The radio stop receiver stands on two posts above a field robot, where its signal is free, and needs a platform. Measure from the point midway between the posts. They are 12 mm across, 62 apart, with M6 threads in their tops.

The receiver's base is 100 x 56, with two M5 threads 60 apart on its long centre line; it is screwed on from below. With the lamp on top it weighs 220 g. A whip antenna, 13 across at its foot, stands beside it on an M6 stud 8 mm long, with no room for a nut. The post screws must stay reachable with everything fitted, so that the whole set lifts off. It gets rain, sun and the jolts of the field. Five a year, one on each machine.

The whip's stud sets the thickness. With no nut, the plate itself must hold the thread, and 8 mm gives the full stud eight turns. The loads are far too small to matter: 220 g at 3 g is 6.5 N.

It is a flat 5052 blank of 110 x 96, laser-cut with 8 mm corners, then drilled, tapped and anodised black.

The receiver sits 40 mm behind the line of the posts. Its edge is then 12 mm behind that line, which leaves 7 mm between it and the heads of the post screws, so they can be undone from above. The whip stands on the other side, 16 mm ahead of the line and 29 to one side, almost 5 mm clear of the nearest screw head. Holes of 6.6 take the post screws, and holes of 5.5 the receiver's.

The model, in OpenSCAD:

```openscad
// Radio plate.

$fn = 96;

RADIO_SPAN = 62;
RADIO_PLATE = [110, 96, 8];
CLEAR_5 = 5.5;
CLEAR_6 = 6.6;
RADIO_Y = 40;
WHIP_HOLE = [RADIO_SPAN / 2 - 2, -16];
WHIP_THREAD = 6;
CORNER_RADIUS = 8;
eps = 0.01;

module rounded(width, height, radius) {
    offset(r = radius)
        square([width - 2 * radius, height - 2 * radius], center = true);
}

module drill(at, d) {
    translate([at.x, at.y, -eps])
        cylinder(d = d, h = RADIO_PLATE.z + 2 * eps);
}

module radio_plate() {
    difference() {
        translate([0, RADIO_PLATE.y / 2 - 26, 0])
            linear_extrude(height = RADIO_PLATE.z)
                rounded(RADIO_PLATE.x, RADIO_PLATE.y, CORNER_RADIUS);

        for (side = [-1, 1]) {
            drill([side * RADIO_SPAN / 2, 0], CLEAR_6);
            drill([side * 30, RADIO_Y], CLEAR_5);
        }
        drill(WHIP_HOLE, WHIP_THREAD);
    }
}

radio_plate();
```
